The plug-in controller of a rack PDU needs a rear housing that guards its board and guides it onto a live low-voltage connector. Heights are from the PDU's back, other positions from the controller's centre.

- Board: 122 × 41 × 1.6, underside at 32.7. Screws at ±57.3, ±16.5 go up into the front face, whose underside is at 48.8. Free of solder joints below: x -24, 10 and 37.5, y ±16. Keys and plugs push it with up to 40 N.
- Pocket: sides 45.6 apart, rims at 41.5. Screw bosses of the face, 8.4 across, stand at x ±68.5.
- Socket: 15.2 × 5, top at 29.4, central, floating 0.7 each way on a board whose top is at 20.9. The controller's longest pins reach down to 23.5.
- Until it is screwed down, the controller can shift 1.2 endwise.

4,000 a year, flame-retardant.

A moulded tub in flame-retardant polycarbonate combines guard, guide and board support. The walls are 1.5 mm with 0.6° of draft. At 126 × 44.8 mm over the rim it clears the pocket's sides by 0.4 mm and the screw bosses by 1.3. A 1 mm chamfer round the floor leads it in.

Four hollow bosses carry the board at its screws. Six 3 mm pips reach the spots without solder joints, so a push on a key or plug bends the board less.

Below the floor a funnel runs down to 21.5, 2 mm past the longest pins, so it finds the socket first. Its bore fits the socket with 0.15 mm a side, and its chamfered mouth catches about 1.4 mm of error. Sideways that covers the float and the tub's play, about 1.3 together. Endwise they can reach 1.9, so the technician may have to nudge the controller. A wider mouth would have needed a bulkier funnel.

CAD program (CadQuery, mm):

```python
"""Controller tub."""

import math

import cadquery as cq

DEPTH = 50.8
FACE_T = 2
WALL = 1.5
DRAFT = 0.6
BOSS_D = 6.2
PIP_D = 3
BOARD_T = 1.6
POCKET_Z = 12.8
JACK_H = 16.5
CONTROL_BOSSES = [(sx * 57.3, sy * 16.5) for sx in (-1, 1) for sy in (-1, 1)]
CONTROL_Z = DEPTH - JACK_H  # top of the board
TUB, TUB_Z, TUB_RIM = (126, 44.8), 27.7, DEPTH - FACE_T - 0.4
TUB_PIPS = [(x, s * 16) for x in (-24, 10, 37.5) for s in (-1, 1)]  # under the keys and the jacks, clear of their solder joints
HEADER = (15.2, 5)
STANDOFF_H = 6
WASHER_T = 0.5
BACKPLANE_Z = POCKET_Z + STANDOFF_H + WASHER_T
FUNNEL_Z, FUNNEL_WALL, FUNNEL_LEAD = BACKPLANE_Z + BOARD_T + 0.6, 2.2, 1.2


def level(z):
    return cq.Workplane("XY", origin=(0, 0, z))


def rounded(width, height, radius):
    return cq.Sketch().rect(width, height).vertices().fillet(radius)


rim, seat = TUB_RIM, CONTROL_Z - BOARD_T
floor = TUB_Z + WALL

tub = (
    level(rim)
    .placeSketch(rounded(*TUB, 2))
    .extrude(-(rim - TUB_Z), taper=DRAFT)
    .faces("<Z")
    .edges()
    .chamfer(1)  # lead-in to the pocket
)
cavity = (
    level(rim)
    .placeSketch(rounded(TUB[0] - 2 * WALL, TUB[1] - 2 * WALL, 0.6))
    .extrude(-(rim - floor), taper=DRAFT)
)
tub = tub.cut(cavity)

bosses = level(floor).pushPoints(CONTROL_BOSSES).circle(BOSS_D / 2).extrude(seat - floor, taper=1)
pips = level(floor).pushPoints(TUB_PIPS).circle(PIP_D / 2).extrude(seat - floor, taper=1)
holes = level(seat).pushPoints(CONTROL_BOSSES).circle(3.2 / 2).extrude(-(seat - TUB_Z))
tub = tub.union(bosses).union(pips).cut(holes)

mouth = [size + 0.3 for size in HEADER]  # a funnel that finds the backplane's connector before the pins do
funnel = (
    level(TUB_Z)
    .placeSketch(rounded(*[size + 2 * FUNNEL_WALL for size in mouth], 1))
    .extrude(-(TUB_Z - FUNNEL_Z), taper=DRAFT)
)
flare = (floor - FUNNEL_Z) * math.tan(math.radians(DRAFT))
opening = (
    level(FUNNEL_Z)
    .rect(*[size + 2 * flare for size in mouth])
    .extrude(floor - FUNNEL_Z, taper=DRAFT)
)
tub = tub.union(funnel).cut(opening)
lead = tub.faces("<Z").val().innerWires()[0].Edges()
tub = tub.newObject(lead).chamfer(FUNNEL_LEAD)

result = tub
```
